A flexible conduit brings fiber, gas and water to a laser cutting head. This part holds its end above the head and tilts with it.

Datum: z runs up the nozzle's axis from the tilt axis; y points toward the head's mounting plate.

- Mounting plate: outer face at y = 70, top edge at z = 240, M6 threads at x = ±35, z = 215
- Conduit fitting: stands on a level face at z = 320, centred on the nozzle's axis. It needs a 51 mm opening and two M5 threads at y = ±38. Its flange is 64 x 94 mm.
- The fiber's socket reaches up to z = 235, and its plug needs room above.
- A sheet shield is welded on along x = 72.
- Lines up to 14 mm thick must go in with their plugs already on.
- Pull of the conduit: 30 N in any direction, at z = 350
- Hot spatter from below
- 40 a year

The fitting must stand over the fiber's socket while the only fixing is on one side, so the part is an upright with a shelf. I fold it from 4 mm S235, 144 mm wide. The upright lies on the mounting plate's outer face. The shelf's underside is at z = 316, 81 mm above the socket. The shelf's free edge turns down to z = 215, which stiffens it and gives the shield a longer edge to weld to.

With a closed hole, every plug would have to be threaded through in turn. A 16 mm slit therefore runs from the hole to the edge opposite the shield, and each line is laid in sideways. Pressed-in M5 nuts take the fitting's screws, so nobody has to hold a nut above the optics.

A 30 N pull acts 135 mm above the screws. Across the screw holes that gives about 12 MPa. The bracket is powder-coated after the shield is welded on.

The model, in CadQuery:

```python
"""Conduit bracket. Stands on the head plate and holds the conduit over the fiber socket."""

import cadquery as cq

CLEAR = {3: 3.4, 4: 4.5, 5: 5.5, 6: 6.6, 8: 9, 10: 11, 12: 13.5, 16: 17.5, 24: 25}  # clearance holes
BRACKET_T = 4
NUT_HOLE = 6.4

HEAD = (110, 110)
HEAD_PLATE_T = 15
BRACKET_TOP, BRACKET_X, BRACKET_FRONT = 320, 72, 215
BRACKET_SCREWS = [(-35, 215), (35, 215)]  # (x, z)

CONDUIT = 50
FITTING_SCREWS = [(0, -38), (0, 38)]
SLIT = 16

t, y = BRACKET_T, HEAD[1] / 2 + HEAD_PLATE_T + BRACKET_T
foot = BRACKET_SCREWS[0][1] - 15
top_plane = cq.Workplane("XY", origin=(0, 0, BRACKET_TOP))
back_plane = cq.Workplane("XZ", origin=(0, y, 0))

result = (
    cq.Workplane("YZ")
    .polyline([
        (y, foot),
        (y, BRACKET_TOP),
        (-y - 2, BRACKET_TOP),
        (-y - 2, BRACKET_FRONT),
        (-y - 2 + t, BRACKET_FRONT),
        (-y - 2 + t, BRACKET_TOP - t),
        (y - t, BRACKET_TOP - t),
        (y - t, foot),
    ])
    .close()
    .extrude(BRACKET_X, both=True)
    # bends: inside, then outside
    .edges("|X and >>Z[-2]").fillet(t)
    .edges("|X and >Z").fillet(2 * t)
    # conduit, press nuts and slit
    .copyWorkplane(top_plane)
    .circle((CONDUIT + 1) / 2)
    .cutBlind(-t)
    .copyWorkplane(top_plane)
    .pushPoints(FITTING_SCREWS)
    .circle(NUT_HOLE / 2)
    .cutBlind(-t)
    .copyWorkplane(top_plane)
    .center(-BRACKET_X / 2, 0)
    .rect(BRACKET_X, SLIT)
    .cutBlind(-t)
    # screws to the head plate
    .copyWorkplane(back_plane)
    .pushPoints(BRACKET_SCREWS)
    .circle(CLEAR[6] / 2)
    .cutBlind(t)
)
```
